Please design the front skirt panel of a warehouse robot, 150 a year. x runs from the centreline to the robot's left, y forward from the robot's middle, z from the floor.

- Outer face at y 572, lower edge at z 70.
- It rests on two M5 posts, tops at z 280, at x ±170, y 547.
- Corner sheets overlap its ends and curve from x ±280. Their M4 screws come from outside at x ±266 (z 141, 210) and ±235 (z 81, 120).
- A bumper takes M4 screws from behind at x 0 and ±170, and a lead at x 100, all at z 83.
- A charging block centred at z 236 has M4 screws from outside at x ±81, live 10 mm sleeves at x ±65 (z 210, 262), and a central magnetic switch that needs 80 by 60 mm free of steel.
- Casters swing out to y 546.

Nobody can reach behind the fitted panel. Bumps reach 5 J.

This is a wide, visible sheet with many holes, so it is laser-cut and bent from 2 mm DC01 and painted white.

The top is flanged back 42 mm to lie on the posts, with 5.5 holes for their screws. A return of 20 mm stiffens the foot against bumps. It ends at y 552, 6 mm short of the swinging casters. The panel stops at x ±278, just before the corner sheets begin to curve, so they lie flat on it.

Screws from outside need threads that stay put, so those ten places have 5.4 holes for clinch nuts M4. The bumper is screwed on from behind before the panel is fitted, and gets plain 4.5 holes and a 9 mm hole for its lead.

The live sleeves pass through 20 mm holes, which keeps the steel 5 mm away all round. Between them a window of 80 by 60 clears the magnet's field, with corners rounded to 10.

The model, in build123d:

```python
"""Front panel. Here y runs backward from the robot's middle, so the outer face is at y = -572; x runs to the robot's left."""

from build123d import *

LENGTH = 1150
CORNER_R = 120
CY = LENGTH / 2 - CORNER_R
TRIM_T, PANEL_T = 1.5, 2
GUARD_R = CORNER_R - TRIM_T
PANEL_R = GUARD_R - TRIM_T
SKIRT_Z = 70
KICK_END = 226
GUARD_END = 257
GUARD_LAP, PANEL_FLANGE, PANEL_RETURN = 21, 42, 20
CLINCH_D = 5.4  # hole for a self-clinching nut M4
GUARD_SCREWS = [(GUARD_END + 9, z) for z in (141, 210)]
KICK_SCREWS = [(KICK_END + 9, z) for z in (81, 120)]
EDGE_H = 26
EDGE_SCREWS_X = (-170, 0, 170)
EDGE_LEAD_X = 100
EDGE_Z = SKIRT_Z + EDGE_H / 2
CONTACT_H = 80
CONTACT_Z = 236
BAR_H = 28
BAR_SCREW_X = 65
INSULATOR_SCREW_X = 81
SLEEVE_D = 10
DOCK_WINDOW = (80, 60)  # keeps the panel's steel out of the magnet's field
BAR_OFFSET = (CONTACT_H - BAR_H) / 2
BAR_SCREWS = [(x, CONTACT_Z + z) for z in (-BAR_OFFSET, BAR_OFFSET) for x in (-BAR_SCREW_X, BAR_SCREW_X)]
PLATE_Z = 215
PLATE_T = 10
PLATE_TOP = PLATE_Z + PLATE_T
SPACER_L = 55
SHELF_Z = PLATE_TOP + SPACER_L + PANEL_T
SPACER_Y = 547
SPACERS_X = (-170, 170)
CLEAR = {3: 3.4, 4: 4.5, 5: 5.5, 6: 6.6, 8: 9, 10: 11, 12: 13.5}


def paired(spots):
    return [(side * x, y) for side in (1, -1) for x, y in spots]


def level(z):
    return Plane.XY.offset(z)


def across(y):
    return Plane.XZ.offset(-y)


def on(plane, spots, flip=False):
    """Places for fasteners whose heads bear on the plane."""
    return [Location(plane) * Pos(*spot) * Rot(180 * flip, 0, 0) for spot in spots]


def drill(plane, spots, d, depth=None):
    """Holes square to the plane: right through, or to that depth."""
    with Locations(*on(plane, spots)):
        Hole(d / 2, depth or 2 * LENGTH)


def folded(points, t, outer_r, plane=Plane.XY):
    """The section of a sheet whose outer face runs through the points, turning left by right angles."""
    outer = [Vector(p) for p in points]
    sides = [(b - a).normalized().rotate(Axis.Z, 90) * t for a, b in zip(outer, outer[1:])]
    inner = [p + u + v for p, u, v in zip(outer, [Vector(), *sides], [*sides, Vector()])]
    with BuildSketch(plane) as section:
        with BuildLine():
            FilletPolyline(*outer, radius=outer_r)
            FilletPolyline(*inner, radius=outer_r - t)
            Line(outer[0], inner[0])
            Line(outer[-1], inner[-1])
        make_face()
    return section.sketch


def skirt_wall(face, half_length, spacers, stiffened=True):
    """A panel whose face stands at y = -face, with a flange at its top that lies on the spacers and a return along its foot."""
    section = [(PANEL_FLANGE - face, SHELF_Z), (-face, SHELF_Z), (-face, SKIRT_Z)] + [(PANEL_RETURN - face, SKIRT_Z)] * stiffened
    with BuildPart() as p:
        extrude(folded(section, PANEL_T, 2 * PANEL_T, Plane.YZ), amount=half_length, both=True)
        drill(level(SHELF_Z), spacers, CLEAR[5], 3)
    return p.part


FACE_Y = -CY - PANEL_R
FRONT_NUTS = paired([*GUARD_SCREWS, *KICK_SCREWS, (INSULATOR_SCREW_X, CONTACT_Z)])


def end_wall(stiffened):
    return skirt_wall(-FACE_Y, GUARD_END + GUARD_LAP, [(x, -SPACER_Y) for x in SPACERS_X], stiffened)


def edge_holes(face):
    """For the safety edge's screws and lead."""
    drill(face, [(x, EDGE_Z) for x in EDGE_SCREWS_X], CLEAR[4], 3)
    drill(face, [(EDGE_LEAD_X, EDGE_Z)], 9, 3)


with BuildPart() as p:
    add(end_wall(True))
    drill(across(FACE_Y), FRONT_NUTS, CLINCH_D, 3)
    drill(across(FACE_Y), BAR_SCREWS, SLEEVE_D + 10, 3)  # clear of the sleeves
    with BuildSketch(across(FACE_Y)):
        with Locations((0, CONTACT_Z)):
            RectangleRounded(*DOCK_WINDOW, 10)
    extrude(amount=-PANEL_T, mode=Mode.SUBTRACT)
    edge_holes(across(FACE_Y))

result = p.part
```
